In our leg machine the patient's foot stands in an aluminium foot plate, a channel that is open behind. I want something that keeps the heel from sliding out at the back.

Measure from the ankle's axis. The channel's inner walls are 104 apart and its sole is 108 below the axis, with a 16 mm radius in each corner. Its walls end 24 behind the axis. A heel reaches up to 48 behind the axis and is up to 90 wide. At worst the leg's whole 210 N pushes the heel backward. Bare skin touches the part, and it is wiped after each patient. There's one on each machine, 50 a year, with no money for a mould.

A strap round the heel would need adjusting each time, so I use a fixed U of 3 mm ABS. It is a plain strip, 36 wide, cut flat and bent hot over a form, which costs next to nothing in tooling.

It is 104 wide outside and fits between the channel's walls, to which it is glued. Inside, 98 mm leaves room for the heel. The inner face of the back is 49 behind the ankle's axis and the bends have an inner radius of 40, so the heel meets no corner there. Bare skin also presses on the strip's edges, and cut square they would dig in. So before it is bent, its long edges and front ends are rounded to 1 mm on the inside. Its four corners are cut to a radius of 5 mm, or they would still end in points.

The sides run on to 25 in front of the axis. That leaves 34 mm of straight wall on each side, 34 × 36 for the glue. At 210 N both joints together see 0.09 MPa in shear. But the push on the back also draws the sides inward, by roughly 100 N each, and that peels the glue off the walls, starting at the bends. So I don't leave them to the glue alone. Each side has a 4.1 mm hole for a 4 mm rivet through it and the channel's wall, straight below the ankle's axis at the strip's mid-height, with its low head inside. I'm asking the foot plate's designer for the same hole in each wall, 74 below the axis.

It belongs 16 mm above the sole, where the channel's corner radius ends and its walls are flat.

CAD program (build123d, mm):

```python
"""Heel cup."""

from functools import cache
from math import cos, radians, sin
from typing import NamedTuple
from build123d import *

SHEET_T = 2
CUFF_T = 3
FOOT_WIDE = 108
AHEAD = Vector(1, 0, 0)


def polar(radius, angle, z=0):
    return (radius * cos(radians(angle)), radius * sin(radians(angle)), z)


class Fold(NamedTuple):
    """The section of a folded sheet, in (y, z): legs are lengths and (angle, inner radius); the sheet lies to the left."""
    start: tuple
    heading: float
    legs: tuple
    t: float

    def walk(self):
        """Each leg with its start and end on the sheet's underside, and the headings there."""
        at, heading = Vector(self.start), self.heading
        for leg in self.legs:
            if isinstance(leg, tuple):
                angle, radius = leg
                reach = radius + self.t if angle > 0 else -radius
                end, turn = at + Vector(polar(reach, heading + 90)) - Vector(polar(reach, heading + angle + 90)), heading + angle
            else:
                end, turn = at + Vector(polar(leg, heading)), heading
            yield leg, at, heading, end, turn
            at, heading = end, turn


def channel(wide, bottom, top, radius, t):
    """A U, by its outside."""
    leg = top - bottom - radius - t
    return Fold((-wide / 2, top), -90, (leg, (90, radius), wide - 2 * (radius + t), (90, radius), leg), t)


def folded(fold, x0, x1):
    """Extrudes the section along x."""
    steps = list(fold.walk())
    with BuildSketch() as section:
        with BuildLine():
            for lift in (0, fold.t):
                for leg, a, heading, b, turn in steps:
                    ends = a + Vector(polar(lift, heading + 90)), b + Vector(polar(lift, turn + 90))
                    TangentArc(*ends, tangent=polar(1, heading)) if isinstance(leg, tuple) else Line(*ends)
            for at, heading in (steps[0][1:3], steps[-1][3:5]):
                Line(at, at + Vector(polar(fold.t, heading + 90)))
        make_face()
    extrude(Plane.YZ.offset(x0) * section.sketch, x1 - x0, dir=AHEAD)


def band(fold, wide):
    with BuildPart() as part:
        folded(fold, -wide / 2, wide / 2)
    return part.part


HEEL_CUP, HEEL_CUP_LONG = channel(FOOT_WIDE - 2 * SHEET_T, -52, 25, 40, CUFF_T), 36
HEEL_CUP_CORNER, HEEL_CUP_EDGE = 5, 1  # radii, for bare skin presses on them
HEEL_CUP_RIVET_HOLE = 4.1  # for a 4 mm rivet; the foot plate's walls need the same hole


@cache
def make_heel_cup():
    """Lies on its side: z runs forward from the ankle's axis, and x runs up from the strip's middle, 74 below that axis."""
    with BuildPart() as part:
        add(band(HEEL_CUP, HEEL_CUP_LONG))
        fillet(part.edges().filter_by(Axis.Y).sort_by(Axis.Z)[-4:], HEEL_CUP_CORNER)
        inner_walls = part.faces().filter_by(Axis.Y).sort_by(Axis.Y)[1:3]
        fillet([e for wall in inner_walls for e in wall.edges().sort_by(Axis.Z)[1:]], HEEL_CUP_EDGE)  # it runs on round the bends
        Cylinder(HEEL_CUP_RIVET_HOLE / 2, FOOT_WIDE, rotation=(90, 0, 0), mode=Mode.SUBTRACT)  # through both sides
    return part.part


result = make_heel_cup()
```
